Three service openings in a robot's painted hull, two in the floor and one low in the side, are closed by flat covers. Something must keep road water out between cover and hull.

From the middle of an opening:

- The opening is 400 x 156 mm with 8 mm corners. The cover is 440 x 196 mm.
- Twelve threaded bosses, 7.1 mm across, stand round the rim at 0, ±105 and ±210 mm along it and 0 and ±88 mm across it.
- The cover stops on the bosses, 2 mm from the hull.
- The cover is 2 mm sheet on M4 screws, so it can't take a hard squeeze between them.
- Splash and hose water, no standing depth. The covers come off for service and go back on.
- 180 a year.

A thin cover on small screws needs a soft seal, so this is closed-cell foam, which also doesn't soak up water. It is 3 mm thick. The bosses stop the cover at 2 mm, so it is squeezed by a third however hard the screws are tightened.

The ring fills the whole 20 mm rim between the opening and the cover's edge. Its holes match the 7.1 mm bosses, which leaves about 6.5 mm of foam on each side of them, so water can't take a short way past a screw. The bosses also hold the ring in place while the cover goes on, also overhead.

It is cut in one piece, with no joint to leak. At 180 a year the laser cuts it from sheet, and no die has to be paid for.

The part in OpenSCAD (millimetres):

```openscad
// Tub gasket.

$fn = 96;

BOSS_HOLE = 7.1;
GASKET = 3;
TUB_HATCH_SIZE = [440, 196];
HATCH_LAP = 20;
HATCH_PITCH = 120;
CORNER_R = 8;
eps = 0.01;

// Places round the rim of a hatch, close enough to keep its gasket squeezed between them.
function hatch_screws(size) =
    let (
        length = size[0] - HATCH_LAP,
        width = size[1] - HATCH_LAP,
        nx = ceil(length / HATCH_PITCH),
        ny = ceil(width / HATCH_PITCH)
    )
    [for (i = [0:nx], j = [0:ny])
        if (i == 0 || i == nx || j == 0 || j == ny)
            [length * (i / nx - 0.5), width * (j / ny - 0.5)]];

module rounded_rectangle(size, r) {
    offset(r = r)
        square([size[0] - 2 * r, size[1] - 2 * r], center = true);
}

size = TUB_HATCH_SIZE;
screws = hatch_screws(TUB_HATCH_SIZE);

module foam() {
    difference() {
        linear_extrude(GASKET)
            rounded_rectangle(size, CORNER_R);
        translate([0, 0, -eps])
            linear_extrude(GASKET + 2 * eps) {
                rounded_rectangle([size[0] - 2 * HATCH_LAP, size[1] - 2 * HATCH_LAP], CORNER_R);
                for (p = screws)
                    translate(p)
                        circle(d = BOSS_HOLE);
            }
    }
}

foam();
```
